Between the earthed screen and the 480 V supply winding of a control transformer we need an insulating layer. Volume is 3,000 a year, and other ratings have other coil sizes.

It goes round the screen, which measures 112.4 × 84.0 mm outside with 26.8 mm corner radii. From the screen to the core's outer leg there is 14 mm, of which the supply winding and its wrap take 12.4 mm. End boards leave 92 mm of height, centred on the coil.

The copper of both windings is 81.4 mm high, on the same centre. Taped lead joints stand 1 mm above it. The screen has an earthed tab that runs up to 5 mm above the copper.

Supply to output must hold 2.5 kV for one minute, with at least 8 mm creepage. The varnished coil may reach an estimated 112 °C (40 °C air plus 72 K).

Creepage sets the height here, and the core window sets the thickness.

I wind film-backed paper straight onto the screen, several turns deep. It follows the coil's rounded outline, has no through seam and needs no tool, so it suits any coil size.

The barrier is 91.4 mm high, which nearly fills the 92 mm that the boards leave and stands 5 mm past the copper at each end. A path from one winding to the other must climb over that edge: 5 + 5 = 10 mm between turns, and 4 + 5 = 9 mm at a lead joint, against the 8 mm asked. The screen's tab comes within 5 mm of the supply turns, but it is earthed and is not an output.

In the window the paper is 0.6 mm thick. That leaves 14 − 12.4 − 0.6 = 1 mm free beside the outer leg. The 2.5 kV is still to be proved by test.

The part in OpenSCAD (millimetres):

```openscad
// Outer barrier.

$fn = 192;

CORE_W = 168;
CORE_H = 150;
STACK = 72;
LEG = CORE_W / 6;
TONGUE = 2 * LEG;
WINDOW_H = CORE_H - 2 * LEG;
BOARD_T = 1;
WEDGE_T = 2;  // core sheets are laced in until the wedges drive tight; drawn size on size
END_PLAY = 0.6;
FORMER_T = 1.5;
FORMER_R = 4;
FORMER_PLAY = 0.3;  // a side: the former's bore is 0.6 over the tongue, as on an EI bobbin
COIL_H = WINDOW_H - 2 * BOARD_T - END_PLAY;
COIL_X = 74;
COIL_R = 51;
FORMER_X = STACK / 2 + WEDGE_T + FORMER_T;
FORMER_Y = TONGUE / 2 + FORMER_PLAY + FORMER_T;
BUILD = [
    ["secondary", 11.3],
    ["inner barrier", 0.6],
    ["screen", 0.3],
    ["outer barrier", 0.6],
    ["inner primary", 7.6],
    ["outer primary", 4.3],
    ["wrap", 0.5]
];

// Total build of the first count layers.
function total(count) = count == 0 ? 0 : BUILD[count - 1][1] + total(count - 1);

COIL_Y = FORMER_Y + total(len(BUILD));

// Where a layer of the coil begins and ends, measured from the former.
function span(name) =
    let (i = search([name], BUILD)[0])
    [total(i), total(i + 1)];

// The coil's outline at this build.
module outline(build) {
    share = build / (COIL_Y - FORMER_Y);
    x = FORMER_X + share * (COIL_X - FORMER_X);
    y = FORMER_Y + build;
    radius = FORMER_R + share * (COIL_R - FORMER_R);
    offset(r = radius)
        square([2 * (x - radius), 2 * (y - radius)], center = true);
}

// The coil's section between two builds.
module band(inner, outer) {
    difference() {
        outline(outer);
        outline(inner);
    }
}

name = "outer barrier";
height = COIL_H;

linear_extrude(height = height, center = true)
    band(span(name)[0], span(name)[1]);
```
